Two heavy rectangular connectors, size 10B, bring signals and compressed air into the base of a forge robot, and this part carries them on the rear wall of a steel housing. Datum is the point on the connectors' common centre line midway across the wall's opening. Their centres lie at x = -75 and x = +55, upright; each needs a 35 x 65 mm cut-out and four M4 screws on 32 x 83 mm. The wall behind is 5 mm thick, with an opening from x = -100 to 100 and from 45 mm below to 47 mm above the datum, and M5 threads at x = ±116, 54 mm above and below. Free height ends 67 mm below and 68 mm above. Plugs are pulled by hand, and their cables hang from them. The shop builds 300 robots a year.

Putting the connectors on a plate of their own lets the shop change the plate for other tools. It is laser-cut from 4 mm S235 and painted.

The eight M4 threads are tapped straight into the plate. Four millimetres give nearly six turns at 0.7 mm pitch, so no nuts are needed behind. All of these screws fall inside the wall's opening, where their ends are free to stand through.

At 262 x 132 mm the plate overlaps the opening by 31 mm at each side and by about 20 mm above and below. Four 5.5 mm holes take the M5 screws. The cut-outs have 4.5 mm corners.

The part in OpenSCAD (millimetres):

```openscad
// Connector plate. The brief's datum lies at (0, -385, 149), on the wall's outer face; Z is up, and the plate stands out from the wall toward -Y.

$fn = 96;

HOUSING_REAR = -385;
TOOL_FACE = [0, HOUSING_REAR, 149];
PANEL_T = 4;
TOOL_PLATE_SIZE = [262, 132];
TOOL_PLATE_SCREWS = [232, 108];
TOOL_PLATE_CLEAR = 5.5;  // M5
TOOL_PLUG = 73;
TOOL_SOCKETS = [-75, 55];
SOCKET_M = 4;

module corners(w, h) {
    for (i = [-1, 1], j = [-1, 1])
        translate([i * w / 2, j * h / 2])
            children();
}

module oblong(w, h, r) {
    offset(r) offset(delta = -r) square([w, h], center = true);
}

// The panel cut-out of a heavy connector: 112 x 35 for size 24B, 65 x 35 for 10B.
module socket_opening(length) {
    oblong(35, length - 8, 4.5);
}

// M4 on 130 x 32 for size 24B, on 83 x 32 for 10B.
module socket_screws(length) {
    corners(32, length + 10) circle(d = SOCKET_M);
}

module tool_plate() {
    linear_extrude(PANEL_T)
        difference() {
            oblong(TOOL_PLATE_SIZE[0], TOOL_PLATE_SIZE[1], 4);
            corners(TOOL_PLATE_SCREWS[0], TOOL_PLATE_SCREWS[1]) circle(d = TOOL_PLATE_CLEAR);
            for (x = TOOL_SOCKETS)
                translate([x, 0]) {
                    socket_opening(TOOL_PLUG);
                    socket_screws(TOOL_PLUG);
                }
        }
}

translate(TOOL_FACE) rotate([90, 0, 0]) tool_plate();
```
